This nut drives a machine slide along a 38 mm ball screw with 50 kN either way; 2,000 a year, and no shop here can grind its helix. From its mid-plane, z towards the flange: 6 mm balls follow a 40 mm pitch circle at 10 mm right-hand lead, crossing z = 0 at 90°; deflectors 17 mm wide, with a 6.4 mm return channel, backs of 26.8 mm radius over 20° and ends of 12.5 mm radius, sit at z = -18.75, -6.25, 6.25 and 18.75, at -45, 45, 135 and 225°; each end takes a 51 mm wiper 4.5 mm wide, with a 0.5 mm bead 2 mm wide and a 6 mm lug reaching 29 mm radius, at 237° in front and 303° behind. The slide offers a 63 H7 bore, M8 threads on a 78 mm circle at 15 and 45° either side of the x axis, a recess 95 mm across, 72 mm between walls and 16 mm deep, and an M8 x 1 grease line at 30°.

The track must be hard, yet cannot be ground afterwards. I turn the nut and cut its groove in tempered 31CrMoV9, then nitride it, which needs no quench to distort it.

- **Track:** a gothic arch of 3.17 mm radius touches the ball at 38° on both flanks, so thrust can reverse. The 42 mm bore clears the screw by 2 mm a side and lets the arch reach 69°. The groove runs out into both wiper recesses, which frees the tool.
- **Pockets:** their round ends suit a disc cutter working inside the bore. They leave at least 4.4 mm of barrel. Ramps 6.6 mm wide beside them load the balls gradually.
- **Flange:** 14 mm thick, with 3 mm of steel in front of the grease port and behind it, but only 1.65 mm between its thread and the bolt holes to either side. Eight 9 mm holes share 50 kN, 6.25 kN a bolt. An undercut behind it frees the grinding wheel.
- **Recesses:** 5 mm deep, so the wipers sit 0.5 mm below the faces. The rear notch leaves only 2.5 mm of barrel, and 1.5 mm at the end chamfer.

The part in build123d (millimetres):

```python
"""Nut."""

from math import atan, cos, degrees, pi, radians, sin, sqrt
from build123d import *

LEAD, PITCH_R = 10, 20
LEAD_ANGLE = degrees(atan(LEAD / (2 * pi * PITCH_R)))
BALL_D = 6
ARCH_R, CONTACT_ANGLE = 3.17, 38  # at rest; the rated thrust turns it to 43 degrees, with a contact from 22 to 65
ARCH_SHIFT = (ARCH_R - BALL_D / 2) * Vector(cos(radians(CONTACT_ANGLE)), sin(radians(CONTACT_ANGLE)))
ARCH_DEPTH = sqrt(ARCH_R**2 - ARCH_SHIFT.Y**2) - ARCH_SHIFT.X
CHAMFER = 1
UNDERCUT_W, UNDERCUT_DEPTH, UNDERCUT_RAMP = 2.5, 0.3, 1  # DIN 509 E at the ground shoulders, without its root radius
NUT_L, BARREL_D = 70.5, 62.98  # 63 g6, for the slide's H7 bore
FLANGE_D, FLANGE_T, FLATS = 93, 14, 70
BOLT_CIRCLE, BOLT_D, BOLT_SINK_D = 78, 9, 10  # for M8 bolts
BOLT_ANGLES = [side + a for side in (0, 180) for a in (-45, -15, 15, 45)]
BORE_D = 42  # the arch reaches 69 degrees
RUN_IN_D, RUN_IN_R, RUN_IN_ANGLE = 6.6, 12, 36  # at each end of a pocket a ramp, wider than the return channel, curves into the arch
TRACK_ANGLE = 90  # where the groove crosses the nut's middle
PORT_ANGLE = 30
PORT_D, PORT_PITCH, PORT_THREAD_L, PORT_DEPTH, DUCT_D = 8, 1, 8, 10, 2  # M8 x 1 grease port
WIPER_D, NOTCH_W, NOTCH_AT, NOTCH_ANGLE = 51, 6, 27, 237
RECESS_DEPTH, LUG_AT = 5, 26  # the barrel's end has the same recess and wiper, and a notch no deeper than the lug
SNAP_Z, SNAP_W, SNAP_H = 0.5, 2.2, 0.5  # groove for the wiper's bead
NUT_END = NUT_L / 2
FLANGE_BACK = NUT_END - FLANGE_T
RECESS_Z = NUT_END - RECESS_DEPTH
CIRCUITS = 4
POCKET_R, POCKET_W, POCKET_END_D, POCKET_ANGLE = 26.8, 17, 25, 10  # with the sharp corners that a disc cutter leaves


def polar(radius, angle, z=0):
    return Vector(radius * cos(radians(angle)), radius * sin(radians(angle)), z)


PORT = Plane(polar(FLANGE_D / 2, PORT_ANGLE, NUT_END - FLANGE_T / 2), z_dir=polar(1, PORT_ANGLE))
RECESSES = [Rot(0, flip, 0) * Pos(0, 0, RECESS_Z) for flip in (0, 180)]
POCKETS = [Pos(0, 0, step * LEAD * (1 + 1 / CIRCUITS)) * Rot(0, 0, TRACK_ANGLE + step * 360 / CIRCUITS)
           for step in (k - (CIRCUITS - 1) / 2 for k in range(CIRCUITS))]
RUN_INS = [pocket * Rot(0, 0, side * RUN_IN_ANGLE) * Pos(PITCH_R - RUN_IN_R, 0, side * LEAD * (RUN_IN_ANGLE / 360 - 1 / 2))
           * Rot(LEAD_ANGLE, 0, 0) for pocket in POCKETS for side in (1, -1)]


def nut_groove():
    """The nut's arch as (r, across)."""
    side = sqrt(ARCH_R**2 - ARCH_SHIFT.X**2) - ARCH_SHIFT.Y
    with BuildSketch() as section:
        with BuildLine():
            RadiusArc((PITCH_R, side), (PITCH_R + ARCH_DEPTH, 0), ARCH_R)
            mirror(about=Plane.XZ)
            Line((PITCH_R, -side), (PITCH_R, side))
        make_face()
    return section.sketch


def helical(section, start, turns, angle=0):
    """Turns of a section that stands square to the helix, from the height start at that angle."""
    with BuildPart() as turn:
        with BuildLine():
            Helix(LEAD, LEAD, PITCH_R)
        with BuildSketch(Plane.XZ.rotated((LEAD_ANGLE, 0, 0))):
            add(section)
        sweep(is_frenet=True)
    return [Pos(0, 0, start + k * LEAD) * Rot(0, 0, angle) * turn.part for k in range(turns)]


def undercut(r, z, way):
    """Points (r, z) of the relief where a round meets its shoulder, running out along way."""
    return [(r - UNDERCUT_DEPTH, z), (r - UNDERCUT_DEPTH, z + way * (UNDERCUT_W - UNDERCUT_RAMP)), (r, z + way * UNDERCUT_W)]


def pocket_outline():
    """A deflector's seat across the axis, with ends as round as a disc cutter that passes the bore."""
    with BuildSketch() as outline:
        with BuildLine():
            back = CenterArc((0, 0), POCKET_R, -POCKET_ANGLE, 2 * POCKET_ANGLE)
            ends = [JernArc(back @ k, back % k * way, POCKET_END_D / 2, way * 90) for k, way in ((0, -1), (1, 1))]
            Line(ends[0] @ 1, ends[1] @ 1)
        make_face()
    return outline.sketch


def notch(width, at):
    with BuildSketch() as outline:
        SlotCenterPoint(polar(at - width / 2, NOTCH_ANGLE), polar(at, NOTCH_ANGLE), width)
    return outline.sketch


bore, recess, barrel, flange = (d / 2 for d in (BORE_D, WIPER_D, BARREL_D, FLANGE_D))
steps = [(bore, 0), (recess, 0), (recess, SNAP_Z), (recess + SNAP_H, SNAP_Z), (recess + SNAP_H, SNAP_Z + SNAP_W),
         (recess, SNAP_Z + SNAP_W), (recess, RECESS_DEPTH - SNAP_H), (recess + SNAP_H, RECESS_DEPTH)]
turns = int(NUT_L / LEAD) + 1
with BuildPart() as nut:
    with BuildSketch(Plane.XZ):
        Polygon(*[(r, -RECESS_Z - z) for r, z in steps], (barrel - CHAMFER, -NUT_END), (barrel, CHAMFER - NUT_END),
                *undercut(barrel, FLANGE_BACK, -1)[::-1], (flange - CHAMFER / 2, FLANGE_BACK), (flange, FLANGE_BACK + CHAMFER / 2),
                (flange, NUT_END - CHAMFER), (flange - CHAMFER, NUT_END), *[(r, RECESS_Z + z) for r, z in steps[::-1]], align=None)
    revolve(axis=Axis.Z)
    Box(2 * FLANGE_D, FLATS, 2 * NUT_L, mode=Mode.INTERSECT)
    add(helical(nut_groove(), -turns / 2 * LEAD, turns, TRACK_ANGLE), mode=Mode.SUBTRACT)
    with Locations(*[polar(BOLT_CIRCLE / 2, a, NUT_END) for a in BOLT_ANGLES]):
        CounterSinkHole(BOLT_D / 2, BOLT_SINK_D / 2, counter_sink_angle=90)
    with BuildSketch(*map(Plane, POCKETS)):
        add(pocket_outline())
    extrude(amount=POCKET_W / 2, both=True, mode=Mode.SUBTRACT)
    with Locations(*RUN_INS):
        Torus(RUN_IN_R, RUN_IN_D / 2, mode=Mode.SUBTRACT)
    for end, at in zip(RECESSES, (NOTCH_AT, LUG_AT)):
        with BuildSketch(Plane(end)):
            add(notch(NOTCH_W, at))
    extrude(amount=RECESS_DEPTH, mode=Mode.SUBTRACT)
    with Locations(PORT):
        Hole(PORT_D / 2, PORT_THREAD_L)
        Hole((PORT_D - PORT_PITCH) / 2, PORT_DEPTH)
        Hole(DUCT_D / 2, flange - PITCH_R)

result = nut.part
```
